Each wheel of a pool robot turns on a fixed bush held by a central screw. A cap hides the screw and turns with the wheel. Measure outward from the cap's seat in the wheel, on the wheel's axis.

- Recess in the wheel: 70.4 across at the seat, 3.7 deep, its outer 2.5 bevelled.
- The seat is a web 2.8 thick. It has two opposite slots, 2.6 wide and 10.8 long, centred 23.8 from the axis.
- The bush's flange does not turn. It is 37.2 across and stands 2.4 above the seat; the cap must not rub on it.
- Laid on its side, the robot rests on two caps: 40 N each.
- The owner takes the cap off with a screwdriver, and it must go on again by hand.
- Sun, sand and chlorinated water.
- 120,000 a year.

The cap has to stay on in use yet come off for a wheel change, so it snaps in with hooks that are ramped both ways. Two hooks, 10 mm wide, pass through the wheel's slots. Their 0.7 mm barbs bend in by about 0.6 mm, and I expect some 40 N to prise the cap off.

Beside each hook the rim has a notch 7 mm wide and 3.4 mm high. A screwdriver slides down the wheel's bevel into it and lifts right where the hook holds.

The cap is an ASA moulding, 70 mm across and about 2 mm thick over most of its face. It is domed to 9.5 mm, which leaves about 5 mm over the fixed flange, and its rim passes the 40 N to the wheel. A shallow dimple marks the middle; the back bulges behind it to keep the wall at 2 mm.

The part in CadQuery (millimetres):

```python
"""Hub cap."""

import cadquery as cq

SIDES = (-1, 1)  # left, right
CAP_R = 35
CAP_FACE, CAP_ROUND = [(0, 9.5), (10, 9.5), (26, 9.3), (CAP_R - 0.1, 5)], 4
CAP_BACK = [(CAP_R - 1.9, 3.7), (25.5, 7.3), (10.6, 7.5), (4, 5), (0, 5)]
DIMPLE_R, DIMPLE_Z = 21, 7
CAP_HOOK, CAP_HOOK_X, BARB, PRY_NOTCH = 10, 25, 0.7, (7, 3.4)


def turned(points):
    """Half a section about z, to revolve."""
    return cq.Workplane("XZ").polyline(points).close()


def pry_notches():
    """One beside each hook: a screwdriver slides down the wheel's bevel into it"""
    wide, high = PRY_NOTCH
    return cq.Workplane("XY").pushPoints([(s * CAP_R, 0) for s in SIDES]).rect(6, wide).extrude(high, taper=3)


x, root = CAP_HOOK_X, CAP_BACK[1][1] + 0.4
# ramped both ways, so that the cap can be prised off with about 40 N
hook = turned([(x + BARB + 0.1, root), (x + BARB, 0), (x, 0), (x, -2.8), (x + BARB, -2.8 - BARB), (x + BARB, -3.9), (x - 0.25, -6), (x - 0.85, -6), (x - 1, root)]).extrude(CAP_HOOK / 2, both=True)

cap = (
    turned([*CAP_FACE, (CAP_R, 0), (CAP_R - 1.8, 0), *CAP_BACK])
    .revolve(360, (0, 0), (0, 1))
    .edges(cq.selectors.NearestToPointSelector((0, 0, CAP_FACE[2][1])))
    .fillet(CAP_ROUND)
    .union(hook)
    .union(hook.rotate((0, 0, 0), (0, 0, 1), 180))
    .cut(pry_notches())
    .cut(cq.Workplane("XY").sphere(DIMPLE_R).translate((0, 0, DIMPLE_Z + DIMPLE_R)))
)

result = cap
```
